A router's upright slide finds its home position when a bolt head on its flank passes an M12 proximity switch, 50 mm long, with two thin nuts 18 mm across flats. The datum is the slide's centre line on the flat face of the carriage plate. The switch points at the slide, its axis 41 mm off the plate and its face 58 mm from the centre line; the bolt head comes to 56.9 mm. Two M4 threads in the plate lie 94 mm from the centre line, 11 mm above and below the switch's axis. There is no load but vibration and a tug on the cable. Make 300 a year.

Only 1.1 mm separates switch and bolt head, so the gap must be adjustable and then stay put. The switch's own thread and two nuts do that, and the bracket need only be a stiff angle. I fold it from 3 mm 5052 aluminium, which takes a 4 mm inside bend without cracking, and anodise it.

The upright leg stands with its near face 76 mm from the centre line, so 18 mm of switch reaches past it: room for a nut and for setting. Its 12.5 mm hole is 41 mm up, and the leg ends 14 mm beyond, which backs the nut's full 10.4 mm corner radius. The foot turns away from the slide, so both M4 screws stay in reach. A width of 36 mm gives the 22 mm screw spacing 7 mm of edge at each end.

The model, in CadQuery:

```python
"""Switch bracket. Holds the Z switch beside the slide; y = 0 lies on the carriage.

x = 0 is the leg's near face, 76 from the slide's centre line, and the slide is toward +x; z = 0 is the height of the switch's axis.
"""

import cadquery as cq

CELL = 38  # slot pitch
BAR_T = 12
TRACK_T = 5
WHEEL_MID = 12.5
POST_GROOVE = 14
CAR_T = 10
PLATE_IN = BAR_T + TRACK_T / 2 + WHEEL_MID  # from a beam's face to the plate that runs along it
GANTRY_BACK = 350
GANTRY_FACE = GANTRY_BACK + 2 * CELL
CAR_FACE = GANTRY_FACE + PLATE_IN + CAR_T
SHEET_T = 3  # the bracket's thickness
BRACKET_HOLE = 18
BRACKET_SCREWS = 22
SLIDE_D = 52
SLIDE_WEB = 12
SLIDE_BACK = CAR_FACE + WHEEL_MID + TRACK_T / 2
SLIDE_FACE = SLIDE_BACK + SLIDE_D
SPRING_Y = SLIDE_FACE - SLIDE_WEB - POST_GROOVE
CLEAR = {3: 3.4, 4: 4.5, 5: 5.5, 6: 6.6, 8: 9, 12: 13.5}

high = SPRING_Y - CAR_FACE
foot = -BRACKET_HOLE - 8
top = high + 14
r = 4  # inside of the bend
bend = r + SHEET_T

bracket = (
    cq.Workplane("XY")
    .moveTo(foot, 0)
    .lineTo(-bend, 0)
    .tangentArcPoint((0, bend), relative=False)
    .lineTo(0, top)
    .lineTo(-SHEET_T, top)
    .lineTo(-SHEET_T, bend)
    .tangentArcPoint((-bend, SHEET_T), relative=False)
    .lineTo(foot, SHEET_T)
    .close()
    .extrude(18, both=True)
)

switch_hole = cq.Workplane("YZ").center(high, 0).circle(12.5 / 2).extrude(-SHEET_T)
screw_holes = (
    cq.Workplane("XZ")
    .pushPoints([(-BRACKET_HOLE, -BRACKET_SCREWS / 2), (-BRACKET_HOLE, BRACKET_SCREWS / 2)])
    .circle(CLEAR[4] / 2)
    .extrude(-SHEET_T)
)

result = bracket.cut(switch_hole).cut(screw_holes)
```
